Left upright of a gait trainer. It carries a hip drive, seat rails, console and handle. Datum: top of the 50 mm wide base rail, on its middle line, at the upright's front face. Heights are above it.

- Seat rails: M8 bolts, front to back, 10 mm toward the patient, at seven heights from 345 to 705, 60 apart.
- Console: two M10 bolts from the front, 12.5 mm outward, at 781 and 843.
- Hip drive: four posts on the inner side, 15 mm behind the front at 845 and 942, 225 behind at 942, 227.5 behind at 795.
- Grab handle: four M5 screws on a curved flange of 62.5 mm inside radius, at the top front, aimed 25° above level.
- Flat outer cover: M4 screws.
- Load: 263 Nm sideways from the hip drive.
- Height up to 1,050, depth up to 260.
- 300 a year of this hand.

The hip drive's posts stand 210 mm or more apart from front to back, so one upright tube cannot hold them all. A single tube bent to a hoop, 240 mm deep and 995 high, puts a leg behind each row and needs no joint at the top.

The tube is 50 × 25 × 2 mm in S355, with its 50 mm side across the machine, where the load bends it. Shared by both legs, 263 Nm / 6,700 mm³ gives 39 MPa.

Both top bends have a 50 mm centre-line radius. That makes the outside 62.5 mm, which the handle's flange fits.

Rail and console bolts would crush the thin wall, so their holes are 12.2 and 16.2 mm, chamfered on both faces for welded sleeves. Cover and handle screws go into blind rivet nuts, in 6 and 7 mm holes, because nobody can reach inside the tube. All holes are drilled in one jig after bending.

CAD program (FreeCAD, mm):

```python
"""Left column."""

import FreeCAD as App
import Part
from FreeCAD import Vector
from math import cos, radians, sin

X, Y, Z = Vector(1, 0, 0), Vector(0, 1, 0), Vector(0, 0, 1)
SIDES = (-1, 1)  # left and right, as seen from the console's side
SLEEVE_HOLE = {8: 12.2, 10: 16.2}
WELD_CHAMFER = 1.2
RIVET_NUT_D = {4: 6, 5: 7}
TUBE_W, TUBE_D, WALL = 50, 25, 2
FRAME_X = 365
FRAME_OUT = FRAME_X + TUBE_W / 2
BASE_TOP = 140
COLUMN_DEPTH, COLUMN_TOP, COLUMN_R = 240, 1135, 50
COLUMN_H = COLUMN_TOP - BASE_TOP - TUBE_D / 2
COLUMN_LEGS = (TUBE_D / 2, COLUMN_DEPTH - TUBE_D / 2)
CROWN_R = COLUMN_R + TUBE_D / 2
CROWN = Vector(0, CROWN_R, COLUMN_TOP - CROWN_R)  # centre of the front bend
HOLE_X, HOLE_PITCH, HOLE_LOW, HOLE_COUNT = 355, 60, 485, 7
COLUMN_HOLES = [HOLE_LOW + k * HOLE_PITCH for k in range(HOLE_COUNT)]
COVER_ROWS = (165, 460, 770)
COVER_CORNER = COLUMN_R * sin(radians(45))
COVER_SCREWS = [(y, z) for y in COLUMN_LEGS for z in COVER_ROWS] + [(y, CROWN.z + COVER_CORNER) for y in (CROWN_R - COVER_CORNER, COLUMN_DEPTH - CROWN_R + COVER_CORNER)]
HANDLE_SLOPE = 25
HANDLE_SCREW_X = 16
HANDLE_SCREW_ARC = 18
ARM_X = FRAME_OUT - TUBE_D / 2
CONSOLE_BOLTS = (921, 983)


def crown_way(angle):
    """Outward from the column's front bend, angle above the level."""
    return Vector(0, -cos(radians(angle)), sin(radians(angle)))


def rounded_rectangle(width, depth, radius):
    x, y = width / 2 - radius, depth / 2 - radius
    centres = [Vector(x, y, 0), Vector(-x, y, 0), Vector(-x, -y, 0), Vector(x, -y, 0)]
    arcs = [Part.makeCircle(radius, c, Z, 90 * k, 90 * k + 90) for k, c in enumerate(centres)]
    edges = []
    for k, arc in enumerate(arcs):
        edges += [Part.makeLine(arcs[k - 1].Vertexes[-1].Point, arc.Vertexes[0].Point), arc]
    return Part.Face(Part.Wire(edges))


def tube_section(width, depth, wall=WALL):
    outside = rounded_rectangle(width, depth, 2 * wall)
    inside = rounded_rectangle(width - 2 * wall, depth - 2 * wall, wall)
    return outside.cut(inside).Faces[0]


def drill(shape, points, way, diameter, depth, mouth=0, far_mouth=0):
    """Holes from points along way; mouth and far_mouth are the depths of 90 degree countersinks."""
    r = diameter / 2
    for p in points:
        shape = shape.cut(Part.makeCylinder(r, depth, p, way))
        if mouth:
            shape = shape.cut(Part.makeCone(r + mouth, r, mouth, p, way))
        if far_mouth:
            shape = shape.cut(Part.makeCone(r, r + far_mouth, far_mouth, p + way * (depth - far_mouth), way))
    return shape


def sleeve_seats(shape, points, way, size, depth):
    """Through a tube, with a weld chamfer on both faces; the welds are dressed flush."""
    return drill(shape, points, way, SLEEVE_HOLE[size], depth, WELD_CHAMFER, WELD_CHAMFER)


side = -1

foot = Vector(FRAME_X, 0, BASE_TOP)
bend_centre = CROWN - Z * BASE_TOP

# front leg and bend, the same at the back, and the top between them
section = tube_section(TUBE_W, TUBE_D).translated(Y * COLUMN_LEGS[0])
leg = section.extrude(Z * (COLUMN_H - COLUMN_R))
bend_section = section.translated(Z * (COLUMN_H - COLUMN_R))
bend = bend_section.revolve(bend_centre, -X, 90)
top = bend_section.rotated(bend_centre, -X, 90).extrude(Y * (COLUMN_DEPTH - 2 * CROWN_R))
middle = Y * (COLUMN_DEPTH / 2)
column = leg.multiFuse([bend, top, bend.mirror(middle, Y), leg.mirror(middle, Y)]).removeSplitter()

column = sleeve_seats(column, [Vector(HOLE_X, 0, z) - foot for z in COLUMN_HOLES], Y, 8, TUBE_D)
column = sleeve_seats(column, [Vector(ARM_X, 0, z) - foot for z in CONSOLE_BOLTS], Y, 10, TUBE_D)
column = drill(column, [Vector(FRAME_OUT, y, z) - foot for y, z in COVER_SCREWS], -X, RIVET_NUT_D[4], WALL + 1)
for a in SIDES:
    way = crown_way(HANDLE_SLOPE + a * HANDLE_SCREW_ARC)
    column = drill(column, [bend_centre + way * CROWN_R + X * (b * HANDLE_SCREW_X) for b in SIDES], -way, RIVET_NUT_D[5], WALL + 1)
if side < 0:
    column = column.mirror(Vector(0, 0, 0), X)

result = column
Part.show(result)
```
